Under the deck of a small six-wheel rover, two supports hold a fixed 8 mm cross axle, ground to 7.99 mm, on which the suspension turns; one rover a year needs 2. Measured from the axle's centre and the rover's middle plane, the deck's underside is 21 mm up, with M3 clearance holes 18 mm ahead and behind, 40.5 mm out. A bearing spacer bears on the support's outer face, 45.5 mm out. A 5 mm steel dowel, centred 13.9 mm above and 1.9 mm ahead of the axle, must stand 10 mm out of that face as the suspension's end stop. In a mishap a support is pushed up with 164 N or pulled down with 110 N; it also takes 3 N·m about the axle when the stop is hit. The axle must not turn or slide. The site is dry and sandy.

The stop decides the shape: 3 N·m at 14 mm puts 214 N on the dowel, and this must reach the deck without loosening. I mill the support from 6061-T6, with outline, axle bore and dowel hole in one set-up, so that their spacing is right, and anodise it black with both holes plugged: the film would close them by some 0.01 mm, which is all the play that the axle has.

It is a T, 10 mm thick. The 18 mm stem leaves 7.5 mm of metal between bore and dowel hole, which is 0.02 mm under size for a press fit. The foot is 46 mm long. Tipping about its end, the far M3 screw has a lever of 41 mm and so takes 3 / 0.041 = 73 N. The pull of 110 N adds 55 N to each screw. The foot is 7.5 mm thick and tapped right through, so the deck needs only plain holes. Fillets of 4.5 mm join foot and stem. An M4 set screw from below fixes the axle.

CAD program (CadQuery, mm):

```python
"""Axle support, about the axle's centre. The deck lies toward -y, x points ahead, and z = 0 is 40.5 mm from the rover's middle plane."""

import math
import cadquery as cq

BEND = 16
TIGHT_IN_METAL = 0.02
BLOCK_FOOT = 7.5
BLOCK_AXIS = 21
BLOCK_FILLET = 4.5
STOP_D = 5
STOP_R = 14
STOP_HOLE = STOP_D - TIGHT_IN_METAL
SUPPORT_T = 10
SUPPORT_BASE = 46
SUPPORT_W = 18
SUPPORT_TOP = 10
SUPPORT_HOLES = 36
AXLE_D = 8


def sin(degrees):
    return math.sin(math.radians(degrees))


def cos(degrees):
    return math.cos(math.radians(degrees))


def tee_outline(base, width, top):
    """A T-shaped block about its bore, foot toward -y."""
    shoulder = BLOCK_FOOT - BLOCK_AXIS
    return cq.Workplane("XY").polyline([
        (-base / 2, -BLOCK_AXIS),
        (base / 2, -BLOCK_AXIS),
        (base / 2, shoulder),
        (width / 2, shoulder),
        (width / 2, top),
        (-width / 2, top),
        (-width / 2, shoulder),
        (-base / 2, shoulder),
    ]).close()


SUPPORT_STOP = (STOP_R * sin(BEND / 2), -STOP_R * cos(BEND / 2))

support = tee_outline(SUPPORT_BASE, SUPPORT_W, SUPPORT_TOP).extrude(SUPPORT_T / 2, both=True)
inner_corners = cq.selectors.BoxSelector(
    (-SUPPORT_W / 2 - 1, BLOCK_FOOT - BLOCK_AXIS - 1, -1),
    (SUPPORT_W / 2 + 1, BLOCK_FOOT - BLOCK_AXIS + 1, 1),
)
support = support.edges("|Z").edges(inner_corners).fillet(BLOCK_FILLET)
support = support.edges("|Z and >Y").chamfer(1)

axle_bore = cq.Workplane("XY").circle(AXLE_D / 2).extrude(SUPPORT_T, both=True)
support = support.cut(axle_bore)
support = support.edges("%CIRCLE").edges(cq.selectors.RadiusNthSelector(0)).chamfer(0.3)

stop_hole = cq.Workplane("XY").center(*SUPPORT_STOP).circle(STOP_HOLE / 2).extrude(SUPPORT_T, both=True)
top_hole = cq.Workplane("XZ").circle(4 / 2).extrude(-SUPPORT_TOP)
foot_holes = (
    cq.Workplane("XZ", origin=(0, -BLOCK_AXIS, 0))
    .rarray(SUPPORT_HOLES, 1, 2, 1)
    .circle(3 / 2)
    .extrude(-BLOCK_FOOT)
)

result = support.cut(stop_hole).cut(top_hole).cut(foot_holes)
```
